Behind the piston of an air cylinder, one piece has to hold the piston on its rod and also plug the rear cover's outlet for the last 18 mm of the return stroke, so that trapped air brakes it.

All distances run rearward from the piston's rear face:
- Piston: flat face, bore 31.75 mm
- Rod stud: 1-14 UNS, full thread from 3 to 30.5, end at 32
- Lip seal in the cover, with the piston home: lip at 5.8, free bore 49.8, made for a 50.8 plug
- Cover's pocket: 54 mm across, floor at 36
- Pull of the air on the piston: 28.7 kN
- It must be tightened, and undone for repairs, with a 1 1/2 in socket, the same size as the wrench for the rod
- Dry air, up to 500 mm/s

300 pieces a year.

One turned piece does both jobs, which saves a separate sleeve and its joint. The outside is 50.8 mm for 22 mm, then tapers to 48 over 5 mm. The nose slips into the 49.8 mm lip, which first grips 18 mm before the stop.

Behind the taper stands a hexagon, 38.1 mm across flats and 6.5 long. Its corners measure 44 mm, so they pass the seal. The whole nut is 33.5 mm long and stops 2.5 mm short of the pocket's floor.

The thread runs right through and meets 27.5 mm of full stud thread. At 200 N m, with locking compound, the nut clamps with about 39 kN, above the 28.7 kN pull. Its face presses the piston with 36 MPa.

Free-cutting steel is strong enough and quick to turn and thread from bar. The hexagon is milled, and nickel plating guards the running surface against rust.

The model, in build123d:

```python
"""Cushion nut."""

from build123d import *

INCH = 25.4
CHAMFER = 0.5
CUSHION_D, CUSHION_L, CUSHION_NOSE_D, CUSHION_TAPER_L = 2 * INCH, 27, 48, 5
CUSHION_HEX_AF, CUSHION_HEX_L = 1.5 * INCH, 6.5
STUD_D = 1 * INCH


def half_section(*corners):
    """The half section of a round piece, from its corners as (diameter, height)."""
    with BuildSketch(Plane.XZ) as section:
        Polygon(*[(d / 2, z) for d, z in corners], align=None)
    return section.sketch


def rim(builder, d, *heights):
    """The round edges of one diameter at the given heights."""
    rounds = builder.edges().filter_by(GeomType.CIRCLE)
    return [e for e in rounds if abs(2 * e.radius - d) < 1e-3 and any(abs(e.arc_center.Z - z) < 1e-3 for z in heights)]


def cushion_section():
    """The half section of the nut's tapered outside, without the hexagon."""
    return half_section((0, 0), (CUSHION_D, 0), (CUSHION_D, CUSHION_L - CUSHION_TAPER_L), (CUSHION_NOSE_D, CUSHION_L), (0, CUSHION_L))


with BuildPart() as nut:
    revolve(cushion_section(), Axis.Z)
    with BuildSketch(Plane.XY.offset(CUSHION_L)):
        RegularPolygon(CUSHION_HEX_AF / 2, 6, major_radius=False)
    extrude(amount=CUSHION_HEX_L)
    Hole(STUD_D / 2)
    chamfer(rim(nut, STUD_D, 0, CUSHION_L + CUSHION_HEX_L) + rim(nut, CUSHION_D, 0), CHAMFER)

result = nut.part
```
